A submerged 230 V pond pump needs one housing that keeps its potted stator dry and its rotor wet, 20,000 a year. On the rotor's axis, with z = 0 at the open mouth, the stack is 42 mm wide, from y = -12 to 57.5 mm and z = 15.5 to 43.5, with pole arcs no nearer than 12.6 mm and windings reaching x = ±28.8 and z = 7.4 to 51.6; a 20 mm magnet turns at z = 14 to 44 on a shaft whose 7.6 mm rubber cap, held in its seat by 8.6 mm beads, ends at z = 4, a 40 mm impeller turns at z = 58 to 73, and a cover closes the chamber at z = 79 with a 50 × 2 mm O-ring and clips at x = ±29.2 that catch 17 mm lower. A 2 mm rear cover is glued into the open mouth. Flow leaves toward -y at up to 0.2 bar, past finger-safe openings; the cable's sleeve needs a 10 mm hole at z = 42.5 toward +y, and the outside may be 67.5 mm wide.

The wall between magnet and poles is the critical one: it must seal, yet every millimetre weakens the motor. The well has 0.8 mm of clearance at the magnet's lower end, 1.1 mm at its upper end because of the draft, and a 1.3 mm wall, which just fits inside the poles. At 0.2 bar its hoop stress is only about 0.02 × 12 / 1.3 = 0.2 MPa. A groove down one side gives grit and water a way past the rotor.

Glass-filled, flame-rated PBT is stiff enough for such a thin wall and suits live parts. Injection moulding forms dry room, well and chamber in one piece, so no joint lies between the rotor's water and the windings.

The case has 2.2 mm outer walls and is 67 mm wide; the chamber's wall is 3.5 to 4 mm, and 2 mm round the O-ring. Four ribs centre the stack with 0.1 mm a side, so about 2 mm of resin or more lies between the windings and the outer walls.

The outlet is 21 × 16 mm. A vane splits it into two passages under 10 mm wide, to keep an adult's fingers off the impeller. A small child's finger, about 8 mm thick, could still reach the blades 10 mm behind the mouth, so the pump may run only inside its outer housing, whose grilles have 4 mm slots.

The part in build123d (millimetres):

```python
"""Motor housing."""

import functools
import math
from build123d import *

DRAFT = 1
FINE_DRAFT = 0.6  # sliding faces, ribs and cores
PLAY = 0.25  # a side, between mouldings
RIB_T = 1.5


def lean(depth, angle=DRAFT):
    """How far a drafted face moves in over that depth."""
    return depth * math.tan(math.radians(angle))


BARB, BARB_H = 1, 4  # every catch overlaps by this much, behind this long a ramp
CASE_R, CASE_BACK, CASE_H, CASE_WALL, CASE_CORNER_R = 33.5, 82, 56, 2.2, 20
LID_T, LID_INSET = 2, 1.2
WELL_R, WELL_WALL, WELL_FLOOR, GROOVE_R = 10.7, 1.3, 8.5, 1.6
CHAMBER_R, CHAMBER_OUT_R, CHAMBER_TOP = 25, 28.8, 79
GLAND_W = 1.7
GLAND_H = 2.8
GLAND_LEAD, GLAND_LEAD_ANGLE = 1.5, 20
OUTLET_W, OUTLET_H, OUTLET_R, OUTLET_SILL, OUTLET_END = 21, 16, 4, 0.8, 30  # its mouth stands 12 off the wall of the outer housing round the pump
VANE_T = 1.9  # leaves two passages under 10 wide, which keep an adult's finger off the impeller
CLIP_X = 29.2
CLIP_DROP = 17
CLIP_BARB_W = 10
STATOR_RESTS, REST_X, REST_T, REST_GRIP, REST_PLAY = (-9, 55), 17.5, 1.6, 8, 0.1
SHEET_T, SHEETS, STACK_Z = 0.5, 56, 15.5  # the die stacks to height, 28 +-0.25, with more or fewer sheets as the strip's gauge asks
LEG_X = 14.5
LEG_W = 13
SEAT_D = 8
SEAT_Z = 4
CABLE_Z = 42.5
SLEEVE_D = 10
STACK_H = SHEETS * SHEET_T
STACK_TOP = STACK_Z + STACK_H
OUTLET_Z = CASE_H + OUTLET_SILL + OUTLET_H / 2
SLEEVE_Y = CASE_BACK - lean(CABLE_Z, FINE_DRAFT) - CASE_WALL / 2
UP = (Align.CENTER, Align.CENTER, Align.MIN)


def outline(*corners, on=Plane.XZ):
    """A closed sketch through its corners; a third number rounds that corner."""
    with BuildSketch(on) as sketch:
        Polygon(*[corner[:2] for corner in corners], align=None)
        for a, b, *radius in corners:
            if radius:
                fillet(sketch.vertices().sort_by_distance((a, b, 0))[0], radius[0])
    return sketch.sketch


def pad(x, y, z, length, width, radius=0):
    """A level rectangle about that point."""
    with BuildSketch(Plane(origin=(x, y, z))) as sketch:
        RectangleRounded(length, width, radius) if radius else Rectangle(length, width)
    return sketch.sketch


def barb(root, tip, width):
    """A catch that points along +x: its hook face is z = 0, its ramp lies below."""
    with BuildPart() as catch:
        extrude(outline((root, 0), (tip, 0), (tip, -0.5), (root, -BARB_H)), width / 2, both=True)
        extrude(pad(root, 0, 0, 2 * BARB_H, width), -BARB_H, taper=DRAFT, mode=Mode.INTERSECT)
    return catch.part


def rib(root, *corners, thickness=RIB_T):
    """An upright rib on the XZ plane through its corners, drafted away from the height of its root."""
    (x0, x1), (z0, z1) = [(min(values), max(values)) for values in zip(*corners)]
    with BuildPart() as web:
        extrude(outline(*corners), thickness, both=True)
        extrude(pad((x0 + x1) / 2, 0, root, x1 - x0 + 2, thickness), z0 + z1 - 2 * root, taper=FINE_DRAFT, mode=Mode.INTERSECT)
    return web.part


def case_plan(inset):
    with BuildSketch() as plan:
        with Locations((0, (CASE_BACK - CASE_R) / 2)):
            Rectangle(2 * (CASE_R - inset), CASE_BACK + CASE_R - 2 * inset)
        fillet(plan.vertices().group_by(Axis.Y)[-1], CASE_CORNER_R - inset)
        fillet(plan.vertices().group_by(Axis.Y)[0], CASE_R - 1 - inset)
    return plan.sketch


def case_body(inset):
    with BuildPart() as body:
        extrude(case_plan(inset), CASE_H - inset, taper=FINE_DRAFT)
        fillet(body.faces().sort_by(Axis.Z)[-1].edges(), CASE_WALL + 0.5 - inset if inset else 1.5)
    return body.part


def well(grow):
    """The rotor's well, with its water groove and the seat of the lower shaft cap."""
    floor = WELL_FLOOR - grow
    with BuildPart() as body:
        with Locations((0, 0, floor)):
            Cone(WELL_R + grow, WELL_R + grow + lean(CASE_H - floor, FINE_DRAFT), CASE_H - floor, align=UP)
        with Locations((0, -WELL_R, floor)):
            Cone(GROOVE_R + grow, GROOVE_R + grow + lean(CASE_H - floor, DRAFT), CASE_H - floor, align=UP)
        seat, slope = SEAT_D / 2 + grow, 0.1 * bool(grow)
        revolve(outline((0, SEAT_Z - grow), (seat, SEAT_Z - grow), (seat + slope, floor - 0.4), (seat + slope + 0.4, floor), (0, floor)), Axis.Z)
    return body.part


@functools.cache
def stator_room():
    """The dry room round the well, with the four ribs that the stack rests on and is centred by."""
    top, face, low = CASE_H - CASE_WALL, LEG_X + LEG_W / 2 + REST_PLAY, STACK_TOP - REST_GRIP
    rest = rib(top, (REST_X, top), (CASE_R, top), (CASE_R, low), (face + 1.2, low), (face + lean(REST_GRIP, FINE_DRAFT), low + 2), (face, STACK_TOP),
               (REST_X + lean(top - STACK_TOP), STACK_TOP), thickness=REST_T)
    with BuildPart() as room:
        add(case_body(CASE_WALL))
        add(well(WELL_WALL), mode=Mode.SUBTRACT)
        with Locations(*[Location((0, y, 0), angle) for y in STATOR_RESTS for angle in (0, 180)]):
            add(rest, mode=Mode.SUBTRACT)
    return room.part


def chamber_room():
    gland, mouth = CHAMBER_R + GLAND_W, CHAMBER_TOP - GLAND_LEAD
    with BuildPart() as room:
        revolve(outline((0, CASE_H), (CHAMBER_R - 0.1, CASE_H, 0.6), (CHAMBER_R + PLAY, mouth - GLAND_H), (gland, mouth - GLAND_H), (gland, mouth),
                        (gland + lean(GLAND_LEAD, GLAND_LEAD_ANGLE), CHAMBER_TOP), (0, CHAMBER_TOP)), Axis.Z)
    return room.part


def outlet_nozzle():
    """Stands on the case, toward -y."""
    foot, depth = CASE_H - CASE_WALL / 2, OUTLET_END - CHAMBER_R + 5
    with BuildPart() as nozzle:
        extrude(pad(0, depth / 2 - OUTLET_END, foot, OUTLET_W + 2 * CASE_WALL, depth), OUTLET_Z + OUTLET_H / 2 + CASE_WALL - foot, taper=FINE_DRAFT)
        fillet(nozzle.faces().sort_by(Axis.Z)[-1].edges().filter_by(Axis.Y), OUTLET_R + CASE_WALL)
    return nozzle.part


def outlet_bore():
    start = CHAMBER_R - 5
    with BuildPart() as bore:
        with BuildSketch(Plane.XZ.offset(start)) as passage:
            with Locations((0, OUTLET_Z)):
                RectangleRounded(OUTLET_W, OUTLET_H, OUTLET_R)
        extrude(passage.sketch, OUTLET_END + 1 - start, taper=-FINE_DRAFT)
        with BuildSketch(Plane.XZ.offset(start)) as vane:
            with Locations((0, OUTLET_Z)):
                Rectangle(VANE_T, 2 * OUTLET_H)
        extrude(vane.sketch, OUTLET_END - 1 - start, taper=FINE_DRAFT, mode=Mode.SUBTRACT)
    return bore.part


def cable_hole():
    with BuildPart() as hole:
        with Locations(Location((0, SLEEVE_Y, CABLE_Z), (90, 0, 0))):
            Cylinder(SLEEVE_D / 2, 2 * CASE_WALL)
    return hole.part


@functools.cache
def motor_housing_skin():
    with BuildPart() as skin:
        add(case_body(0))
        with Locations((0, 0, CASE_H)):
            Cone(CHAMBER_OUT_R + lean(CHAMBER_TOP - CASE_H, FINE_DRAFT) - 0.1, CHAMBER_OUT_R - 0.1, CHAMBER_TOP - CASE_H, align=UP)
    return skin.part


@functools.cache
def make_motor_housing():
    hook = CHAMBER_TOP - CLIP_DROP
    with BuildPart() as housing:
        add(motor_housing_skin())
        add(outlet_nozzle())
        with Locations(Location((0, 0, hook), (180, 0, 0)), Location((0, 0, hook), (0, 180, 0))):
            add(barb(CLIP_X - 1.3, CLIP_X + 0.2 + BARB, CLIP_BARB_W))
        add([stator_room(), well(0), chamber_room(), outlet_bore(), cable_hole()], mode=Mode.SUBTRACT)
        extrude(case_plan(LID_INSET), LID_T, taper=DRAFT, mode=Mode.SUBTRACT)
    return housing.part


result = make_motor_housing()
```
